A picker's gripper closes on hot sprues with two fingers, and each needs one of these levers: 600 a year. The datum is the lever's pivot, a 4 mm pin held in two plates 16 mm apart; the second lever's pivot is parallel, 13 mm to the inner side. A toggle link, 4.76 mm thick with an eye 8.4 mm across, drives the lever through a 4 mm pin placed 8.5 mm outward and 20 mm up. The link lies beside a 5 mm tongue that runs in the middle between the plates. A jaw bar is screwed to the lever's outer side, 4 mm from the pivot, with M4 screws 26 and 37 mm down. The jaws press with about 75 N at 60 mm down. The lever opens by 16 degrees at each cycle.

Small section, two pin holes and a load at every cycle point to a strong steel, so the lever is milled from 42CrMo4, tumbled and zinc plated.

It is 15.6 mm wide and fills the gap between the plates but for 0.4 mm, which keeps the jaws from twisting. Below the pivot it is a straight shank 7 mm thick. Bending there is 75 x 51 = 3,800 N mm over 127 mm³, or 30 MPa. The 7 mm also gives the M4 screws their thread without nuts.

Above the pivot the lever cranks outward to the link's pin. One side is cut away there down to the tongue's flank, so the link lies inside the lever's width. As the cut is on one side only, the same piece turned half round serves as the second finger, with its link on the tongue's other side.

The pivot hole has 0.03 mm of play for turning, and the link pin's hole is 0.02 mm under size to hold its pin.

The part in CadQuery (millimetres):

```python
"""Finger."""

import cadquery as cq

PRESSED = 0.02
PIN_D = 4
PIN_PLAY = 0.03
TAIL = (8.5, 20)
TONGUE_T = 5
FINGER_T, FINGER_L, FINGER_X = 15.6, 43, (-3, 4)
BAR_SCREWS = (26, 37)


def outline(*corners):
    """A finger-thick plate through corners (x, z, radius)."""
    plate = (
        cq.Workplane("XZ")
        .polyline([c[:2] for c in corners])
        .close()
        .extrude(FINGER_T / 2, both=True)
    )
    for x, z, radius in corners:
        plate = plate.edges(cq.selectors.NearestToPointSelector((x, 0, z))).fillet(radius)
    return plate


def make_finger():
    """Its origin is its pivot; +x is its outer side."""
    (inner, outer), (tx, tz), half = FINGER_X, TAIL, FINGER_T / 2
    finger = outline(
        (inner, -FINGER_L, 1),
        (outer, -FINGER_L, 1),
        (outer, -9, 8),
        (5.5, -3, 8),
        (tx + 7.6, tz + 2.4, 4),
        (tx - 2, tz + 6.4, 4),
        (-5.6, 1, 8),
        (inner, -9, 8),
    )
    # room for the link
    finger = finger.cut(
        cq.Workplane("XY")
        .box(30, half - TONGUE_T / 2, tz / 2 + 10, centered=False)
        .translate((-10, -half, tz / 2))
    )
    for (x, z), d in (((0, 0), PIN_D + PIN_PLAY), (TAIL, PIN_D - PRESSED)):
        finger = finger.faces(">Y").workplane(origin=(x, half, z)).hole(d, FINGER_T)
    return finger.cut(
        cq.Workplane("YZ", origin=(inner, 0, 0))
        .pushPoints([(0, -z) for z in BAR_SCREWS])
        .circle(4 / 2)
        .extrude(outer - inner)
    )


result = make_finger()
```
